Background: a servo motor drives a robot joint through a spur gear stage. Design the pinion on the motor's shaft. Datum: the motor's flange face; distances run outward along the shaft.

- Shaft: 22 mm, from a shoulder at 5 mm to its end at 25 mm, with a key 6 mm wide that stands 2.5 mm proud, and an M6 thread in the end.
- Mating gear: 112 teeth, module 1.5, 20°, 105 mm away, teeth from 18 to 35 mm.
- The pinion is mounted first and then passes with the motor through a 48 mm bore, which ends at 38 mm.
- Torque 8 N m steady, 21 N m at peak, reversing; up to 3,920 rpm.
- Grease. No tooth grinding after hardening.
- 400 pieces a year.

The centre distance fixes 28 teeth, and their 45 mm tip circle passes the 48 mm bore. I make the teeth 19 mm wide, from 17 to 36 mm, so that they overlap the gear by 1 mm at each end.

The shaft stops short of most of the teeth, so the pinion has a hub 36 mm across that reaches back to the shaft's shoulder. At the far end a 28 mm recess takes an end washer and the M6 screw's head. The washer bears on a step 1 mm beyond the shaft's end, so the screw clamps the pinion and not the washer against the shaft.

Over keyway and recess at least 5 mm of steel is left under the tooth roots. At peak the teeth carry 21 / 0.021 = 1.0 kN.

It is turned, broached and hobbed from 16MnCr5, then case-hardened. Teeth are cut 0.1 mm thin to allow for distortion, and the bore is ground.

The model, in FreeCAD:

```python
"""Motor pinion. z = 0 is the motor's flange face and +z points into the motor, so what the brief puts at 25 mm lies at z = -25. Only the heights in gear and deck count from the reducer."""

import math
import FreeCAD as App
import Part
from FreeCAD import Vector

KEY_ROOM = 0.3  # over a key, in the hub's keyway

# motor
shaft = 22
reach = 25
key = (6, 2.5)  # DIN 6885: width, and height over the shaft

# drive
module = 1.5
teeth = 28
gear = (77, 94)
deck = 112

DRIVE_BACKLASH = 0.1  # off each tooth's thickness as it is cut


def polar(r, angle, z):
    return Vector(r * math.cos(math.radians(angle)), r * math.sin(math.radians(angle)), z)


def profile(*corners):
    """Half section to revolve about z, from corners (radius, z) or (radius, z, chamfer)."""
    points = []
    for before, here, after in zip(corners[-1:] + corners[:-1], corners, corners[1:] + corners[:1]):
        spot = Vector(here[0], 0, here[1])
        if len(here) > 2:
            for other in (before, after):
                points.append(spot + (Vector(other[0], 0, other[1]) - spot).normalize() * here[2])
        else:
            points.append(spot)
    return Part.Face(Part.makePolygon(points + points[:1]))


def half_tooth(module, teeth, r, backlash):
    """Half the angle that a 20 degree involute tooth spans at radius r."""
    pitch_r = module * teeth / 2

    def involute(radius):
        a = math.acos(min(1, pitch_r * math.cos(math.radians(20)) / radius))
        return math.tan(a) - a

    return math.degrees((math.pi * module / 2 - backlash) / 2 / pitch_r + involute(pitch_r) - involute(r))


def tip_r(module, teeth):
    return module * (teeth / 2 + 1)


def cut_teeth(shape, module, teeth, z0, z1, backlash):
    root, tip = module * (teeth / 2 - 1.25), tip_r(module, teeth) + 0.05
    foot = module * teeth / 2 * math.cos(math.radians(20))
    edges = []
    for k in range(teeth):
        middle, following = 360 * k / teeth, 360 * (k + 1) / teeth

        def flank(r, side, about=middle):
            return polar(r, about + side * half_tooth(module, teeth, r, backlash), z0)

        halfway = (foot + tip) / 2
        edges += [
            Part.LineSegment(flank(root, -1), flank(foot, -1)).toShape(),
            Part.Arc(flank(foot, -1), flank(halfway, -1), flank(tip, -1)).toShape(),
            Part.LineSegment(flank(tip, -1), flank(tip, 1)).toShape(),
            Part.Arc(flank(tip, 1), flank(halfway, 1), flank(foot, 1)).toShape(),
            Part.LineSegment(flank(foot, 1), flank(root, 1)).toShape(),
            Part.LineSegment(flank(root, 1), flank(root, -1, following)).toShape(),
        ]
    toothed = Part.Face(Part.Wire(edges)).extrude(Vector(0, 0, z1 - z0))
    gaps = Part.makeCylinder(tip + 1, z1 - z0, Vector(0, 0, z0)).cut(toothed)
    return shape.cut(gaps)


def keyway(width, to, z0, z1):
    return Part.makeBox(to, width, z1 - z0, Vector(0, -width / 2, z0))


z0, z1 = gear[0] - 1 - deck, gear[1] + 1 - deck
r = tip_r(module, teeth)
bore, hub = shaft / 2, r - 3 * module

pinion = profile(
    (bore + 3, z0, 0.5), (r, z0), (r, z1), (hub, z1), (hub, -5, 0.5), (bore, -5, 0.5), (bore, -reach - 1), (bore + 3, -reach - 1)
).revolve(Vector(0, 0, 0), Vector(0, 0, 1), 360)
pinion = cut_teeth(pinion, module, teeth, z0, z1, DRIVE_BACKLASH)
pinion = pinion.cut(keyway(key[0], bore + key[1] + KEY_ROOM, z0, 0))

result = pinion.removeSplitter()
Part.show(result)
```
